We need a small roller that carries a vacuum nozzle over hard floors. Four sit in each head, so 1,200,000 a year.

It turns on a fixed 2 mm steel pin between fork faces 8 mm apart, in a window 16 mm long in the rolling direction. The pin is 14 mm long and grooved over half its length: three ridges, 2.15 mm across at one end, grip the fork there and die out at the pin's middle, inside the roller. Lowered, the pin's axis is 3.7 mm above the sole's running face, and the roller must hold that face at least 2 mm off the floor. Raised for carpet, the axis is 9.7 mm above the face, and the roller must stay at least 2 mm inside. Two rollers may share 100 N, so allow 50 N on one. It meets dust and grit, gets no grease, and mustn't mark a wooden floor.

The two pin heights allow a radius between 5.7 and 7.7 mm. I take 6.25 mm: the sole then rides 2.55 mm off the floor, and the raised roller stays 3.45 mm inside. At 12.5 mm across it leaves room for grit in the 16 mm window.

Acetal runs dry on steel. The bore is 2.2 mm, which clears the pin's ridges: they are down to about 2.08 mm where they enter the roller. Only the pin's plain half, under 3.8 mm of the roller's width, is sure to bear, so 50 N gives 50 / (2 × 3.8) = 6.6 MPa, just under the 7 MPa usually allowed for acetal at rest. Rolling is harder on it: pushed at 0.5 m/s, the bore rubs at 0.5 × 2 / 12.5 = 0.08 m/s, and 6.6 × 0.08 = 0.53 MPa·m/s is five times the 0.1 or so that plain acetal stands for long when dry. So the roller as drawn takes 50 N for moments only; steadily it takes 0.1 / 0.08 × 2 × 3.8 = 9.5 N. To roll on under 50 N, it needs a plain pin, pressed into tighter fork holes, so that the full width bears, and acetal filled with PTFE, of a grade rated above 3.3 × 0.08 = 0.26 MPa·m/s. The fork leaves 0.2 mm on each side.

It is injection moulded and parted on its crown. Both faces are cored out to a 1.8 mm web between a thin hub and a 1.6 mm rim, so that it cools evenly and stays round. The tread is highest in the middle and its edges are bevelled, so no sharp corner runs on the floor. Flash would, though, as the parting line lies on the crown: the mould must close there without flash that can be felt, or the rollers must be tumbled before they are fitted.

The part in FreeCAD (millimetres):

```python
"""Roller."""

import FreeCAD as App
import Part
from FreeCAD import Vector

RIB = 1.6
ROLLER_D = 12.5
ROLLER_W = 7.6
PIN_D = 2


def spun(points):
    """A section (r, z), revolved about z."""
    wire = Part.makePolygon([Vector(u, 0, v) for u, v in points + points[:1]])
    return Part.Face(wire).revolve(Vector(0, 0, 0), Vector(0, 0, 1), 360)


r, w, bore = ROLLER_D / 2, ROLLER_W / 2, PIN_D / 2 + 0.1
half = [(bore, w), (bore + 1.2, w), (bore + 1.3, 0.9), (r - 1.7, 0.9), (r - RIB, w), (r - 0.5, w), (r - 0.1, w - 0.4)]
roller = spun(half + [(r, 0)] + [(u, -v) for u, v in half[::-1]])

result = roller
Part.show(result)
```
